- Keeps water and grit out of a pool cleaner's charge socket. It must open with a fingertip and never get lost.
- The socket's axis is vertical at x = 31.8, y = 0. Its bore is 5.6, with a 2 mm centre pin that ends at z = 153.9. The nut round it is 10 across flats, top at z = 155.4.
- The deck round it is 2.5 thick, from z = 156 to 158.5. Its opening is about 21 wide and ends at x = 43.8; the part behind x = 24 is taken by a button.
- From there forward the deck has a finger dish, whose floor is at z = 155.2 at its lowest.
- A flat tower top lies at z = 153.4 below the opening.
- It is fitted last, from outside.
- 2 m depth, chlorine, sun; opened for every charge.
- Quantity: 50,000 a year.

Plug, hinge and anchor can be one piece if the material bends, so the cap is pressed from silicone.

The plug is 6.1 across and 3 long, 0.5 larger than the socket's bore, so it grips and seals. A 1.9 hole in it takes the centre pin.

At the button's end a foot 1.8 thick stands on the tower top. Its ears spread to 24.4, wider than the deck's opening, and sit under the deck. Their lower corners are cut back, so they can be pushed in from outside.

Between foot and lid the rubber thins to a web 0.7 thick and 1.4 long. That is the hinge, and it lets the lid fold back 180 degrees.

Less isn't enough. At 100 degrees the end of the lid's plug stands at about x = 32, right over the socket, and blocks the charger's 5.5 barrel. At 180 degrees it is clear of it, held by a finger on the plug while the charger goes in. Its lip then lies on the button, and a finger there would press it. To fold that far, the web must be longer than 3.14 times half its thickness: 1.73 at 1.1 thick, but only 1.10 at 0.7. So at 1.4 long it is 0.7 thick. Its skin then stretches by about 80%, which silicone bears.

The free end is a lip 1.6 thick with its underside at z = 157.4. That leaves 2.2 above the dish for a fingernail. A battery sign is sunk 0.25 into the top.

The part in build123d (millimetres):

```python
"""Charge cap."""

import functools
import math
from build123d import *

WALL = 2.5
DECK_TOP = 158.5
PAD = [(5, 2.6), (14, 10.3), (43.5, 9.8)]
PAD_TOP = 159
PAD_SEAM = 24
CAP_SIGN_X = 33
CAP_FOOT, CAP_HINGE, CAP_EARS, CAP_LIP = 26, 26.7, 12.2, (38, 157.4)
SOCKET_X = 31.8
SOCKET_NUT = (10, 2)
MAST_TOP = 153.4


def polygon(points, r=0.0):
    face = Face(Wire.make_polygon(points))
    return face.fillet_2d(r, face.vertices()) if r else face


def oblong(x0, x1, y0, y1, r=0.0):
    return polygon([(x0, y0), (x1, y0), (x1, y1), (x0, y1)], r)


def tapered(face, root, tip, draft=1.0):
    """The face, drawn from height root to height tip, and narrowing on the way."""
    face, way = Pos(0, 0, root) * face, Vector(0, 0, tip - root)
    face = face if face.normal_at().dot(way) > 0 else -face
    return Solid.extrude_taper(face, way, draft) if draft else Solid.extrude(face, way)


def pad(face, root, tip, draft=1.0, at=(Location(),), mode=Mode.ADD):
    solid = tapered(face, root, tip, draft)
    add([place * solid for place in at], mode=mode)


def pocket(face, mouth, floor, draft=1.0, at=(Location(),)):
    pad(face, mouth, floor, draft, at, Mode.SUBTRACT)


def boss(spots, d, root, tip, draft=1.0, mode=Mode.ADD):
    """Round bosses, d across at the tip."""
    h, way = abs(tip - root), (0, 0, tip - root)
    planes = [Plane((x, y, root), z_dir=way) for x, y in spots]
    add([Solid.make_cone(d / 2 + h * math.tan(math.radians(draft)), d / 2, h, p) if draft else Solid.make_cylinder(d / 2, h, p) for p in planes], mode=mode)


def bore(spots, d, mouth, floor, draft=0.0):
    boss(spots, d, mouth, floor, draft, Mode.SUBTRACT)


def pad_plan(out):
    (x0, y0), (x1, y1), (x2, y2) = PAD
    face = polygon([(x0 - out, -y0 - out / 2), (x1 - out / 2, -y1 - out), (x2 + out, -y2 - out), (x2 + out, y2 + out), (x1 - out / 2, y1 + out), (x0 - out, y0 + out / 2)])
    face = face.fillet_2d(2.5 + out, face.vertices().group_by(Axis.X)[2])
    return face.fillet_2d(8, [v for v in face.vertices() if abs(v.X - x1 + out / 2) < 0.01])


SOCKET_TOP = MAST_TOP + SOCKET_NUT[1]


@functools.cache
def make_charge_cap():
    """It plugs the charge socket and folds back on a web. The ears of its foot are pushed under the deck from outside."""
    socket, start, under = [(SOCKET_X, 0)], PAD_SEAM + 0.2, DECK_TOP - WALL
    with BuildPart() as rubber:
        pad(pad_plan(0), MAST_TOP, PAD_TOP, 0)
        pocket(oblong(0, start, -14, 14), MAST_TOP, PAD_TOP, 0)
        chamfer(rubber.edges().group_by(Axis.Z)[-1], 0.4)
        pocket(oblong(CAP_FOOT, 50, -14, 14), MAST_TOP, SOCKET_TOP, 0)
        pocket(oblong(CAP_FOOT, 2 * CAP_HINGE - CAP_FOOT, -14, 14), SOCKET_TOP, PAD_TOP - 0.7, 0)  # the web, thin enough to fold back 180 degrees
        pocket(oblong(CAP_LIP[0], 50, -14, 14), SOCKET_TOP, CAP_LIP[1], 0)
        with BuildSketch(Plane.YZ.offset(start)):
            Polygon((-CAP_EARS, under), (-CAP_EARS, under - 0.8), (2.2 - CAP_EARS, MAST_TOP), (CAP_EARS - 2.2, MAST_TOP), (CAP_EARS, under - 0.8), (CAP_EARS, under), align=None)
        extrude(amount=CAP_FOOT - start)
        boss(socket, 6.1, SOCKET_TOP, SOCKET_TOP - 3, 0)
        bore(socket, 1.9, SOCKET_TOP - 3, SOCKET_TOP - 1.2)
        with BuildSketch(Plane.XY.offset(PAD_TOP)):  # the moulded sign for charging
            with Locations((CAP_SIGN_X, 0)):
                RectangleRounded(5.6, 9, 0.8)
                Rectangle(4.2, 7.6, mode=Mode.SUBTRACT)
                Rectangle(7, 3.4, mode=Mode.SUBTRACT)
                Polygon((-3.2, -0.6), (0.5, -1.5), (0.5, -0.3), (3.2, 0.6), (-0.5, 1.5), (-0.5, 0.3), align=None)
        extrude(amount=-0.25, mode=Mode.SUBTRACT)
    return rubber.part


result = make_charge_cap()
```
